- Turns a handwheel's rotation into the stroke of a grinder's table, through a rack under the table.
- Rack: module 1.5, pressure angle 20 degrees, teeth 17 wide. The shaft's height will be set to suit the pinion.
- One turn should move the table by 80 to 100 mm.
- Shaft: 12 across, with a 4 x 4 key. A shoulder on one side and a washer under an M10 nut on the other stand 16 apart.
- Worst load: 100 N on the handle, 88.5 from the axis, with the table against its stop.
- It turns slowly, back and forth all day, and dips in oil. Some dust gets in.
- The table must not bind on a high tooth.
- 300 a year.

With module 1.5, the travel wanted allows 17 to 21 teeth. Nineteen give π x 28.5 = 89.5 mm a turn, in the middle of the range, and are enough to hob without undercutting the flanks.

At the stop the teeth carry 100 x 88.5 / 14.25 = 620 N. Over a width of 16 that bends a tooth with about 620 / (16 x 1.5 x 0.31) = 83 N/mm², which C45 takes without hardening. The width fills the space between shoulder and washer and stays inside the rack's 17.

The teeth are cut 0.12 thinner than nominal, so a high spot doesn't jam the drive. The keyway's corners lie 8.05 from the axis, which leaves 4.3 of steel under the tooth roots.

The blank is turned and bored, the teeth are hobbed and the keyway is broached. The face is plain, without a hub, so several blanks can be hobbed on one arbor.

CAD program (CadQuery, mm):

```python
"""Pinion."""

from math import acos, cos, pi, radians, sin, tan
import cadquery as cq

MODULE, PINION_TEETH, PINION_W, BACKLASH = 1.5, 19, 16, 0.12

KEYS = {12: (4, 4, 2.5, 1.8), 14: (5, 5, 3, 2.3), 24: (8, 7, 4, 3.3)}  # DIN 6885 by shaft: width, height, depth in shaft and hub


def keyed_bore(d, z0, z1):
    width, _, _, depth = KEYS[d]
    plane = cq.Workplane("XY", origin=(0, 0, z0))
    keyway = plane.box(d / 2 + depth, width, z1 - z0, centered=(False, True, False))
    return plane.circle(d / 2).extrude(z1 - z0).union(keyway)


def flank(teeth, radius):
    """Half the angle that an involute tooth takes up at this radius."""
    base = MODULE * teeth / 2 * cos(radians(20))
    angle = acos(min(base / radius, 1))
    return (pi * MODULE / 2 - BACKLASH) / (MODULE * teeth) + tan(radians(20)) - radians(20) - tan(angle) + angle


def polar(r, angle):
    return r * cos(angle), r * sin(angle)


pitch = MODULE * PINION_TEETH / 2
radii = [pitch - 1.25 * MODULE, pitch * cos(radians(20)), pitch - MODULE / 3, pitch, pitch + MODULE / 2, pitch + MODULE]
step = 2 * pi / PINION_TEETH

profile = cq.Workplane("XY").moveTo(*polar(radii[0], -flank(PINION_TEETH, radii[0])))
for k in range(PINION_TEETH):
    middle = k * step
    rise, fall, after = (
        [polar(r, a + s * flank(PINION_TEETH, r)) for r in radii]
        for a, s in ((middle, -1), (middle, 1), (middle + step, -1))
    )
    profile = (
        profile.lineTo(*rise[1])
        .spline(rise[2:], includeCurrent=True)
        .threePointArc(polar(radii[-1], middle), fall[-1])
        .spline(fall[-2:0:-1], includeCurrent=True)
        .lineTo(*fall[0])
        .threePointArc(polar(radii[0], middle + step / 2), after[0])
    )

pinion = profile.close().extrude(PINION_W).cut(keyed_bore(12, 0, PINION_W))

result = pinion
```
